- Job: upper of two plates, 30 mm apart, in a hexacopter's centre; it carries gas cylinder, batteries and avionics.
- Positions in mm from the centre, x along an arm.
- Arms, every 60°: tenon 42×9 crosswise at (256,0); M4 at (236,±17), (246,±17); M3 at (111,17), (119,−17).
- Leg posts: M4 at x ±182.7 and ±200.7, y ±33 and ±75. Spacers: M3 at (±40,±245).
- On top, M3: saddles (±28,±154), (±28,±172); trays (±159,10), (±217,10); antenna feet, 19 along each axis from (±150,162); power board, radius 31 on the diagonals about (−108,−48); lid (−41,±38), (73,±38).
- Under the lid, hands reach a board 110 across at the centre.
- Sockets, from below: 27×13 at (±188,118), M3 at ±19.
- Switch: 6 mm bush at (150,−110). Cable entry: opening 28×24 at (−58,0). Lead tied at (±20,104).
- Loads: 1.6 kN along an arm in a gust; 3 g landings under a 4.4 kg cylinder.
- Two a year, outdoors.

Nearly everything here is a hole in a flat plate, so laser-cut 6061-T6 sheet suits it, 1.5 mm thick and 540 mm across. That diameter leaves nearly 9 mm outside the tenon slots, which back up the bolts' grip on the arms.

The largest cut is free to choose: the opening for hands over the board. It measures 86 × 130 mm with 12 mm corners, centred at (16, 0). This keeps it 14 mm inside the lid's screws and clear of the cable entry beside it.

Twenty-eight M3 press nuts hold saddles, trays, antenna feet, power board and lid. They sit on the underside, so these parts can be taken off from above while the space between the plates is shut. Their holes are drawn at 4.2 mm, which is too tight for shanks of up to 4.22 mm; after the laser they must be drilled and reamed to 4.25 mm, +0.08/0.

The two socket cut-outs are 0.6 mm larger than the sockets' bodies. Rim and openings have their edges broken 0.3 mm on a router, since hands and leads pass them.

The model, in FreeCAD:

```python
"""Top deck."""

import math
import FreeCAD as App
import Part
from FreeCAD import Vector

M3_CLEAR = 3.4
M4_CLEAR = 4.5
M3_PRESS_NUT = 4.2
LEAD_IN = 0.5
ROTORS = 6
ARM_Z = 529
DECK_D, DECK_T, DECK_GAP = 540, 1.5, 30  # as stiff in its plane as 2 mm of carbon laminate, which the shop can't cut
LOWER_TOP = ARM_Z - DECK_GAP / 2
LOWER_Z = LOWER_TOP - DECK_T
CLAMP_SCREWS = 34
PLATE_SCREW_X = 4
INNER_CLAMP_R = 115  # it leaves room to pull the arm's plug
RIM_CLAMP_R = 256
ROOT_BOLT_X = (-10, -20)
TENON_L, TENON_W, TENON_PLAY = 42, 9, 0.4
STANDOFF_GRID = (80, 490)
WINDOW_AT, WINDOW_L, WINDOW_W, WINDOW_CORNER = (-58, 0), 28, 24, 5
OPENING_AT, OPENING_W, OPENING_L, OPENING_CORNER = (16, 0), 86, 130, 12  # under the cylinder, over the distribution board and its plugs
LID_SCREWS = (114, 76)
SKID_X = 325
CAP_D = 30
SKID_Z = CAP_D / 2
STRUT_Y = 54
SPLAY = 15
STRUT_RUN = (LOWER_Z - SKID_Z) / math.cos(math.radians(SPLAY))
SOCKET_X = SKID_X - STRUT_RUN * math.sin(math.radians(SPLAY))
SOCKET_SCREWS = (18, 42)
SADDLE_Y = 163
SADDLE_SCREWS = (56, 18)
BATTERY_X = 188
BATTERY_Y = 10
TRAY_SCREWS = 58
AS150 = (27, 13, 1)
AS150_Y = 118
AS150_PLAY = 0.6
AS150_SCREWS = 38
MAST_X = 150
MAST_Y = 162
FOOT_SCREW_R = 19
TIE_W = 2.5
TIE_SPAN = 6.4
LOOM_Y, LOOM_TIE_X = 104, 20  # the far antenna's lead is tied to the deck under the cylinder
POWER_AT = (-108, -48)
POWER_R = 31
SWITCH_AT, SWITCH_HOLE = (150, -110), 6.2


def polar(r, angle):
    return r * math.cos(math.radians(angle)), r * math.sin(math.radians(angle))


def grid(dx, dy, at=(0, 0)):
    return [(at[0] + sx * dx / 2, at[1] + sy * dy / 2) for sx in (1, -1) for sy in (1, -1)]


def turned(points, angle):
    c, s = polar(1, angle)
    return [(x * c - y * s, x * s + y * c) for x, y in points]


ARM_ANGLES = [360 / ROTORS * k for k in range(ROTORS)]


def on_arms(points):
    return [p for angle in ARM_ANGLES for p in turned(points, angle)]


def plate_holes(*radii):
    """The screws that hold a plate or deck on a clamp."""
    return [(r - side * PLATE_SCREW_X, side * CLAMP_SCREWS / 2) for r in radii for side in (1, -1)]


def tie_holes(*ties):
    reach = (TIE_SPAN + math.sqrt(M3_CLEAR ** 2 - TIE_W ** 2)) / 2
    return [(x + dx, y + dy) for x, y, heading in ties for dx, dy in turned([(0, reach), (0, -reach)], heading)]


STANDOFFS = grid(*STANDOFF_GRID)
SOCKET_HOLES = [p for at in grid(2 * SOCKET_X, 2 * STRUT_Y) for p in grid(*SOCKET_SCREWS, at)]
ROOT_BOLTS = [(x, side * CLAMP_SCREWS / 2) for x in ROOT_BOLT_X for side in (1, -1)]
ROOT_HOLES = on_arms([(RIM_CLAMP_R + x, y) for x, y in ROOT_BOLTS])
LID_HOLES = grid(*LID_SCREWS, OPENING_AT)
POWER_BOARD_HOLES = [polar(POWER_R, 45 + 90 * k) for k in range(4)]
POWER_HOLES = [(POWER_AT[0] + x, POWER_AT[1] + y) for x, y in POWER_BOARD_HOLES]
SADDLE_HOLES = [p for side in (1, -1) for p in grid(*SADDLE_SCREWS, (0, side * SADDLE_Y))]
TRAY_HOLES = [(side * BATTERY_X + k * TRAY_SCREWS / 2, BATTERY_Y) for side in (1, -1) for k in (1, -1)]
AS150_AT = [(side * BATTERY_X, AS150_Y) for side in (1, -1)]
AS150_EARS = [(side * AS150_SCREWS / 2, 0) for side in (1, -1)]
AS150_HOLES = [(x + dx, y + dy) for x, y in AS150_AT for dx, dy in AS150_EARS]
LOOM_TIES = [(side * LOOM_TIE_X, LOOM_Y, 0) for side in (1, -1)]  # place, and the lead's heading
FOOT_TOES = [polar(FOOT_SCREW_R, 90 * k) for k in range(4)]
FOOT_HOLES = [(side * MAST_X + x, MAST_Y + y) for side in (1, -1) for x, y in FOOT_TOES]
TOP_NUT_HOLES = SADDLE_HOLES + TRAY_HOLES + FOOT_HOLES + POWER_HOLES + LID_HOLES
DECK_SCREW_HOLES = on_arms(plate_holes(INNER_CLAMP_R)) + STANDOFFS


def drills(points, d):
    return [Part.makeCylinder(d / 2, DECK_T, Vector(x, y, 0)) for x, y in points]


def rounded_block(length, width, corner):
    block = Part.makeBox(length, width, DECK_T, Vector(-length / 2, -width / 2, 0))
    upright = [e for e in block.Edges if e.BoundBox.ZLength > DECK_T / 2]
    return block.makeFillet(corner, upright)


def tenon_slot():
    r = (TENON_W + TENON_PLAY) / 2
    h = (TENON_L + TENON_PLAY) / 2 - r
    a, b = Vector(RIM_CLAMP_R + r, h, 0), Vector(RIM_CLAMP_R - r, h, 0)
    c, d = Vector(RIM_CLAMP_R - r, -h, 0), Vector(RIM_CLAMP_R + r, -h, 0)
    wire = Part.Wire([
        Part.Arc(a, Vector(RIM_CLAMP_R, h + r, 0), b).toShape(),
        Part.LineSegment(b, c).toShape(),
        Part.Arc(c, Vector(RIM_CLAMP_R, -h - r, 0), d).toShape(),
        Part.LineSegment(d, a).toShape(),
    ])
    return Part.Face(wire).extrude(Vector(0, 0, DECK_T))


def opening():
    """The service opening of the top deck, about its own middle."""
    return rounded_block(OPENING_W, OPENING_L, OPENING_CORNER)


def deck_outline():
    """What both decks have alike."""
    slot = tenon_slot()
    cuts = [slot.rotated(Vector(0, 0, 0), Vector(0, 0, 1), angle) for angle in ARM_ANGLES]
    cuts += drills(DECK_SCREW_HOLES, M3_CLEAR)
    cuts += drills(SOCKET_HOLES + ROOT_HOLES, M4_CLEAR)
    return Part.makeCylinder(DECK_D / 2, DECK_T).cut(cuts)


cuts = [
    rounded_block(WINDOW_L, WINDOW_W, WINDOW_CORNER).translated(Vector(*WINDOW_AT, 0)),
    opening().translated(Vector(*OPENING_AT, 0)),
]
socket = rounded_block(AS150[0] + AS150_PLAY, AS150[1] + AS150_PLAY, LEAD_IN)
cuts += [socket.translated(Vector(x, y, 0)) for x, y in AS150_AT]
cuts += drills(AS150_HOLES + tie_holes(*LOOM_TIES), M3_CLEAR)
cuts += drills(TOP_NUT_HOLES, M3_PRESS_NUT)
cuts += drills([SWITCH_AT], SWITCH_HOLE)
deck = deck_outline().cut(cuts)

result = deck
Part.show(result)
```
